Last gear of a camera tilt drive; it turns the camera and must slip when the camera is blocked. Datum: the gear's axis, z = 0 at its inner face, z outward.

- **Idler:** 44 teeth, module 0.3, 20 degrees, profile shift -0.3, centre distance 10.5 mm, teeth from z 0 to 1.15.
- **Camera trunnion:** 4 mm in diameter up to z 1.5, then a 2.2 mm spigot to z 2.25. It carries a greased O-ring, 4 x 1 mm, centred at z 0.9. A 5.4 mm flange on the trunnion, from z -0.15 to 0.25, backs the ring and enters this gear's bore. Squeezed by a quarter, the ring slips at about 10 mN m.
- **Gearbox cover:** a round eye of 6.8 mm from z 1.25 to 2.25, which must set this gear's centre.

The camera turns 90 degrees each way at 60 degrees a second. The gear is pushed over the O-ring blind. 200,000 a year.

The centre distance fixes the count: 2 x 10.5/0.3 - 44 = 26 teeth, with a shift of +0.3 to match the idler. At 10 mN m the tooth force is 10/3.9 = 2.6 N, and the bending stress about 2.6/(1.15 x 0.3 x 0.4) = 19 MPa. Acetal bears that, slides well in the eye and can be moulded with its teeth.

The clutch lies inside the gear, which keeps the drive narrow. A bore of 5.5 mm leaves 0.75 mm for the 1 mm cord, the quarter squeeze asked for. It still leaves nearly 0.9 mm under the tooth roots. The O-ring stands 4 + 2 x 1 = 6 mm wide on the trunnion. A lead-in of 0.3 mm at 25 degrees would open to only 5.8 mm, and its edge could cut the ring as the gear goes on. So the lead-in is 0.6 mm deep at 30 degrees: it opens to 5.5 + 2 x 0.6 x tan 30 = 6.2 mm and leaves 0.5 mm under the roots at the mouth. It ends at z 0.6, about where the squeezed ring begins to bear on the bore, so the clutch keeps its grip.

A hub of 6.7 mm runs in the eye with 0.1 mm play, so the cover and not the soft ring sets the mesh. Beyond the bore, a 2.3 mm hole runs on the spigot.

The part in build123d (millimetres):

```python
"""Camera gear. Its hub runs in the gear cover's eye; the clutch ring lies in its bore."""

import math
from build123d import *

GAP = 0.1
ON_BASE = (Align.CENTER, Align.CENTER, Align.MIN)
SPIGOT_D = 2.2
GLAND_D = 5.5
GLAND_X = (11, 12.25)
CAMERA_GEAR_T = 2.25
GEAR_HUB_D = 6.7
MODULE, SHIFT, BACKLASH = 0.3, 0.3, 0.04
CAMERA_TEETH = 26
IDLER_X = 10.75
IDLER_T = 1.15


def polar(r, angle):
    return Vector(r * math.cos(math.radians(angle)), r * math.sin(math.radians(angle)))


def outline(plane, points):
    """A face through points; a third number rounds that corner."""
    with BuildSketch(plane) as sketch:
        with BuildLine():
            Polyline(*[p[:2] for p in points], close=True)
        make_face()
        for p in points:
            if len(p) > 2 and p[2] > 0:
                fillet(sketch.vertices().sort_by_distance(p[:2])[0], p[2])
    return sketch.sketch


def turned(points, mode=Mode.ADD):
    return revolve(outline(Plane.XZ, points), Axis.Z, mode=mode)


def posts(places, d, span, mode=Mode.ADD, draft=0.0, plane=Plane.XY):
    """Round bosses or holes of diameter d at span[0], which widen by the draft toward span[1]."""
    length = abs(span[1] - span[0])
    ends = (d / 2, d / 2 + length * math.tan(math.radians(draft)))[::1 if span[1] > span[0] else -1]
    with Locations(*[plane.location * Location((*p[:2], min(span))) for p in places]):
        return Cone(*ends, length, align=ON_BASE, mode=mode) if draft else Cylinder(d / 2, length, align=ON_BASE, mode=mode)


def teeth(count, shift):
    """Involute teeth, 20 degrees."""
    pitch = MODULE * count / 2
    base, root, tip = pitch * math.cos(math.radians(20)), pitch - MODULE * (1.25 - shift), pitch + MODULE * (0.95 + shift)
    involute = lambda r: math.tan(a := math.acos(base / r)) - a
    half = lambda r: math.degrees((MODULE * (math.pi / 2 + 2 * shift * math.tan(math.radians(20))) - BACKLASH) / (2 * pitch) + involute(pitch) - involute(max(r, base)))
    start, step = max(base, root), 360 / count
    flank = [start, (start + tip) / 2, tip]
    with BuildLine() as tooth:
        for way in (1, -1):
            ThreePointArc(*[polar(r, way * half(r)) for r in flank])
            if root < start:
                Line(polar(root, way * half(start)), polar(start, way * half(start)))
        Line(polar(tip, -half(tip)), polar(tip, half(tip)))
        Line(polar(root, half(start)), polar(root, step - half(start)))
    return Face(Wire([edge.rotate(Axis.Z, k * step) for k in range(count) for edge in tooth.edges()]))


with BuildPart() as gear:
    extrude(teeth(CAMERA_TEETH, SHIFT), IDLER_T, dir=(0, 0, 1))
    turned([(0, IDLER_T), (GEAR_HUB_D / 2, IDLER_T), (GEAR_HUB_D / 2, CAMERA_GEAR_T - 0.3), (GEAR_HUB_D / 2 - 0.3, CAMERA_GEAR_T), (0, CAMERA_GEAR_T)])
    posts([(0, 0)], SPIGOT_D + GAP, (0, CAMERA_GEAR_T), Mode.SUBTRACT)
    posts([(0, 0)], GLAND_D, (0, GLAND_X[1] - IDLER_X), Mode.SUBTRACT)
    posts([(0, 0)], GLAND_D, (0.6, 0), Mode.SUBTRACT, 30)  # the lead-in opens wider than the clutch ring, 6 mm, and ends about where the squeezed ring begins to bear

result = gear.part
```
